This is the main piece of a toy robot's left forearm, joining elbow, fist and a separate inner cheek. Depths are from the robot's middle; other distances are from the elbow axis. The upper arm's fork turns through 204° between faces at depths 24.6 and 29.4 mm, and its outer pin, 2.34 mm thick, stands 1.4 mm out from the latter. The fork is sprung: free, it is 0.15 mm wider than the gap between these faces, and its friction holds the elbow as posed. The cheek covers the elbow's inner side, meeting this piece at depth 26 mm and ending 8.5 mm ahead. The fist's arm lies along the outside, from 1.7 to 6.9 mm below the axis, curving inward from depth 31.7 mm near the elbow to 23.5 mm at 18.8 mm ahead; its two 2 mm pegs enter to depth 25.2 mm, at 10.2 and 13.3 mm ahead and 4 mm below. The fist may be pulled with 5 N, and 200,000 are needed yearly.

The elbow must close round the fork's pins, so this piece has only the outer wall there. In front of the cheek it widens to the full forearm and follows the fist's inward curve.

A blind hole, 2.4 mm wide and 1.55 mm deep, takes the pin without showing outside. Lead-ins of 0.15 mm on the hole and 0.3 mm on the pin leave 0.95 mm of full contact. If one pin took the whole pull, the pressure would be 5 / (2.34 × 0.95) = 2.2 MPa, easy for ABS.

Two 2 mm pegs, 3 mm long, hold the cheek by crushed lands, and two holes receive the fist's pegs. Two pegs at each joint stop it turning.

The solid nose would sink in cooling. Two pockets from the inner face leave walls of about 1.2 mm with a 1.1 mm rib between them, and a third hollow hides behind the fist. Round the fist's holes, and from there to the tip behind the fist, the piece stays 2.2 to 2.7 mm thick. Both pockets run on to 18 mm ahead: if the lower one stopped at 15.4 mm, it would leave a solid lump in the nose's tip, about 4.3 mm long and 3.5 mm high, which would still sink. Its lower edge rises from 6 to 4.9 mm below the axis to follow the underside.

It is injection moulded, with a parting that steps from the cheek's seam in to the nose. The step's face is 5.3 mm deep along the mould's opening and would drag if it were square; it leans 1°, so that its inner edge lies 0.1 mm further ahead. The raised disc at the elbow is decoration.

CAD program (CadQuery, mm):

```python
"""Left forearm."""

import math
import cadquery as cq

SIDE, PLAN = "YZ", "XY"
DRAFT = math.tan(math.radians(1))
LEAD_IN = 0.3
CRUSH, LAND = 0.1, 0.3  # a fixed peg grips by lands of this width, which overlap by CRUSH on the diameter and give to size
CORE_PLAY = 0.1  # between the lands it is so much clear
PEG = 2.0
ELBOW_PIN, ELBOW_PIN_L, ELBOW_GAP, ELBOW_R = 2.4, 1.4, (24.6, 29.4), 4.1
FOREARM_SEAM, FOREARM_STEP = 26, -8.6
FOREARM = [(ELBOW_R, ELBOW_R, ELBOW_R - 0.1), (-2.4, ELBOW_R, 3.5), (-4.6, 2), (FOREARM_STEP + 0.1, -0.7), (FOREARM_STEP - 0.2, -0.3), (-16.6, -0.3, 2),
           (-19.5, -1.3, 0.4), (-19.9, -5.6, 0.6), (-15, -7.2, 2), (-7, -7.2, 2), (-3, -ELBOW_R), (ELBOW_R, -ELBOW_R, ELBOW_R - 0.1)]
ELBOW_FORK = [(6, 6), (-5.4, 6), (-3.6, 0), (-3.6, -8), (6, -8)]
FOREARM_PLAN = [(FOREARM_SEAM, 5), (32.9, 5), (31.2, -3.6), (30.1, -7.5), (27.3, -14.6), (22.3, -20.1), (18.7, -20.1), (20.7, FOREARM_STEP - 0.1),
                (FOREARM_SEAM, FOREARM_STEP)]  # the step's face has 1 degree of draft
FOREARM_SHOULDER = (0, 0, 0.3, 2, 2, 1.4, 0, 0, 0)  # above the hand, each corner of the plan draws in by so much
FOREARM_POCKETS, POCKET_BACK, POCKET_X = [(-2.8, -1.5, -18, -15), (-6, -3.9, -18, -15)], -9.8, (18, 20.5, 24)
POCKET_SILL = [(-13.6, -6.3), (-18.3, -6.3), (-18.3, -4.75)]  # over it the lower pocket's edge rises along the nose's underside
ELBOW_DISC, ELBOW_DISC_X, ELBOW_TOE_IN = [(0, -1), (3.75, -1), (3.7, 0.05), (3.2, 0.55), (0, 0.55)], 31.9, 11
ELBOW_SLIT, ELBOW_SLIT_X = [(-1.3, -1.9), (1.7, -1.9), (1.7, -0.9), (-1.3, -0.9)], 31.5
FOREARM_CORING, FOREARM_CORING_X = [(-8, -5.6, 0.5), (-5.4, -5, 0.5), (-5.4, -2.3, 0.5), (-8, -2.3, 0.5)], 27.6  # behind the hand
CHEEK_PEGS, CHEEK_PEG_L, HAND_PEGS = [(-6.2, -1.6), (-6.4, -4.7)], 3, [(-10.2, -4), (-13.3, -4)]
HAND_Z = (-6.9, -1.7)


def sketch(view, h, corners):
    """A wire from its corners, each rounded by its own radius."""
    spots = [cq.Vector(c[0], c[1]) for c in corners]
    path = cq.Workplane(view).workplane(offset=h)
    for k, corner in enumerate(corners):
        here = spots[k]
        draw = path.lineTo if k else path.moveTo
        if len(corner) < 3:
            path = draw(here.x, here.y)
            continue
        back, on = (spots[k - 1] - here).normalized(), (spots[(k + 1) % len(spots)] - here).normalized()
        half = back.getAngle(on) / 2
        run, rise = corner[2] / math.tan(half), corner[2] / math.sin(half) - corner[2]
        first, middle, last = here + back * run, here + (back + on).normalized() * rise, here + on * run
        path = draw(first.x, first.y).threePointArc((middle.x, middle.y), (last.x, last.y))
    return path.close().val()


def inset(corners, by):
    """The outline moved inward by so much."""
    spots = [cq.Vector(c[0], c[1]) for c in corners]
    turn = math.copysign(1, sum(a.cross(b).z for a, b in zip(spots, spots[1:] + spots[:1])))
    moved = []
    for k, corner in enumerate(corners):
        a, b = (spots[k] - spots[k - 1]).normalized(), (spots[(k + 1) % len(spots)] - spots[k]).normalized()
        spot = spots[k] + cq.Vector(-a.y - b.y, a.x + b.x) * (turn * by / (1 + a.dot(b)))
        moved.append((spot.x, spot.y, *(max(r - by * math.copysign(1, turn * a.cross(b).z), 0.1) for r in corner[2:])))
    return moved


def oblong(u0, u1, v0, v1):
    return [(u0, v0), (u1, v0), (u1, v1), (u0, v1)]


def lofted(view, sections):
    """A body through outlines, each given as (level, corners)."""
    return cq.Workplane(obj=cq.Solid.makeLoft([sketch(view, h, corners) for h, corners in sections], True))


def pad(corners, start, end):
    """A drafted extrusion, widest at its start."""
    return lofted(SIDE, [(start, corners), (end, inset(corners, abs(end - start) * DRAFT))])


def turned(at, profile):
    """A round body about the axis through at, from corners (radius, level)."""
    return (
        cq.Workplane("XY", origin=(0, *at))
        .polyline([(h, r) for r, h in profile])
        .close()
        .revolve(360, (0, 0, 0), (1, 0, 0))
    )


def peg(at, d, start, end):
    """A straight pin with a lead-in at its end."""
    return turned(at, [(0, start), (d / 2, start), (d / 2, end - math.copysign(LEAD_IN, end - start)), (d / 2 - LEAD_IN, end), (0, end)])


def ribbed(at, d, start, end):
    """A peg that grips a hole of diameter d by four lands."""
    base = cq.Workplane(SIDE, origin=(start, *at))
    cross = base.rect(2 * d, LAND).extrude(end - start).union(
        cq.Workplane(SIDE, origin=(start, *at)).rect(LAND, 2 * d).extrude(end - start)
    )
    lands = peg(at, d + CRUSH, start, end - math.copysign(0.05, end - start)).intersect(cross)
    return peg(at, d - CORE_PLAY, start, end).union(lands)


def bore(at, d, mouth, end):
    """A straight hole with a lead-in at its mouth."""
    way, lead = math.copysign(1, end - mouth), LEAD_IN / 2
    return turned(at, [(0, mouth - way * lead), (d / 2 + 2 * lead, mouth - way * lead), (d / 2, mouth + way * lead), (d / 2, end), (0, end)])


shouldered = [(x - by, y) for (x, y), by in zip(FOREARM_PLAN, FOREARM_SHOULDER)]
forearm = (
    pad(FOREARM, FOREARM_SEAM, 18)
    .union(pad(FOREARM, FOREARM_SEAM, 33.4))
    .intersect(lofted(PLAN, [(-8, FOREARM_PLAN), (HAND_Z[1], FOREARM_PLAN), (0, shouldered), (5, shouldered)]))
    .union(turned((0, 0), ELBOW_DISC).rotate((0, 0, 0), (0, 0, 1), -ELBOW_TOE_IN).translate((ELBOW_DISC_X, 0, 0)))
    .cut(pad(ELBOW_FORK, FOREARM_SEAM - 1, ELBOW_GAP[1]))
    .cut(pad(ELBOW_SLIT, 34, ELBOW_SLIT_X))
    .cut(pad(FOREARM_CORING, 32, FOREARM_CORING_X))
)

sill = pad(POCKET_SILL, POCKET_X[2] + 0.1, POCKET_X[0] - 0.1)
for low, high, front, floor in FOREARM_POCKETS:
    pocket = lofted(SIDE, [(x, inset(oblong(y, POCKET_BACK, low, high), (x - POCKET_X[1]) * DRAFT))
                           for x, y in zip(POCKET_X, (front, front, floor))])
    forearm = forearm.cut(pocket.cut(sill))

forearm = forearm.cut(bore((0, 0), ELBOW_PIN, ELBOW_GAP[1], ELBOW_GAP[1] + ELBOW_PIN_L + 0.15))
for at in CHEEK_PEGS:
    forearm = forearm.union(ribbed(at, PEG, FOREARM_SEAM + 0.5, FOREARM_SEAM - CHEEK_PEG_L))
for at in HAND_PEGS:
    forearm = forearm.cut(turned(at, oblong(0, PEG / 2, FOREARM_SEAM - 1, 33)))

result = forearm
```
